The tower of our pipettor gets shallower near its top, and the sheet cover round it is left open there. This part closes that opening from the back of the tower up to the cap.

Distances run forward from the cover's rear face, heights up from the foot plate.

- Cover: 2 mm sheet of 5052 aluminium, 136 mm wide inside, with 2 mm inside radii at its rear corners. Its side walls are cut along a line from 5 mm at height 418.5 to 69 mm at height 459, then straight up to 479.5. Its rear wall ends at height 418.5, and so do the last 5 mm of its side walls.
- Cap: its tongue has an upright rear face at 71 mm. Two M4 screws pass through it at height 472, 30 mm to each side of the middle, into the frame.

There is no load beyond those screws and a hand wiping. Liquid must run off and must not get in at the joints, and the joints should not show. 70% ethanol, 5 to 40 °C. 300 a year.

Two faces are needed, a slope and an upright strip, and one bend gives both. The part is laser cut from 2 mm 5052-H32, the cover's own sheet, so the two can be welded. It is welded along both sides and the back, the seam is dressed flush, and both are powder coated together. That leaves no open joint between the two.

The slope follows the cut in the side walls: 40.5 mm down over 64 mm, or 32°, so spills run off to the back. It meets the cover's rear wall 1.9 mm below that wall's top, and a plain seam there would leave a groove 3 mm wide where liquid would stand. The back seam is therefore filled with 5356 rod up to the wall's top, and dressed with a slight fall to the back, before the coat. The upright strip is 20.5 mm high and lies against the cap's tongue. Two 4.5 mm holes let the cap's M4 screws clamp strip and tongue to the frame.

The width is 135.9 mm, 0.05 mm short of the cover on each side, a gap small enough to weld without filling. The two rear corners are rounded to 2.5 mm, because square ones would catch in the cover's 2 mm bends. The bend has a 2 mm inside radius.

The model, in build123d:

```python
"""Shoulder. It is welded into the cover along both sides and the back, and the seam is dressed flush before the coat.
The back seam is filled up to the top of the cover's rear wall, 1.9 above the slope's end, so that no liquid stands there.
Here x runs backward, with the cover's rear face at x = 148; y runs from the middle, and z is the height above the foot plate."""

from build123d import *

TOWER_BACK = 148
TOWER_HALF = 70
NECK_X = 79
SHOULDER_Z = 418.5
NECK_Z = 459
SHROUD_TOP = 479.5
SHEET = 2
BEND_R = 2
SHOULDER_X = TOWER_BACK - 5
SHOULDER_HALF = TOWER_HALF - SHEET - 0.05
SLOPE = Vector(SHOULDER_X - NECK_X, SHOULDER_Z - NECK_Z).normalized()
SHOULDER_L = (TOWER_BACK - SHEET - 0.05 - NECK_X) / SLOPE.X
UPRIGHT_H = 467
CAP_BOLTS = [(-30, 5), (30, 5)]
UP = (0, 0, 1)
BACK = (1, 0, 0)
CLEAR = {3: 3.4, 4: 4.5, 5: 5.5}
CUT = Mode.SUBTRACT


def yz(points, x, at=0):
    return [(x, y, at + z) for y, z in points]


def seats(points, way=UP):
    return [Location(Plane(p, z_dir=way)) for p in points]


def bosses(points, way, d, length, mode=Mode.ADD):
    """Rounds that end at the points, where their faces look along way."""
    with Locations(*seats(points, way)):
        Cylinder(d / 2, length, align=(Align.CENTER, Align.CENTER, Align.MAX), mode=mode)


def holes(points, way, d, depth):
    bosses(points, way, d, depth, CUT)


def outline(points, plane=Plane.XY):
    """A polygon; a third number rounds that corner."""
    with BuildSketch(plane) as s:
        with BuildLine():
            Polyline([p[:2] for p in points], close=True)
        make_face()
        for x, y, r in (p for p in points if len(p) == 3):
            fillet(s.vertices().sort_by_distance((x, y, 0))[0], r)
    return s.sketch


t, r = SHEET, BEND_R
end, under = Vector(NECK_X, NECK_Z) + SLOPE * SHOULDER_L, Vector(SLOPE.Y, -SLOPE.X) * t
with BuildPart() as p:
    extrude(outline([tuple(end)[:2], (NECK_X, NECK_Z, r), (NECK_X, SHROUD_TOP), (NECK_X - t, SHROUD_TOP), (NECK_X - t, NECK_Z - t * (1 + SLOPE.Y) / SLOPE.X, r + t), tuple(end + under)[:2]], Plane.XZ), SHOULDER_HALF, both=True)
    fillet([e for e in p.edges() if abs(e.length - t) < 0.01 and e.center().X > SHOULDER_X], r + 0.5)
    holes(yz(CAP_BOLTS, NECK_X, UPRIGHT_H), BACK, CLEAR[4], t)

result = p.part
```
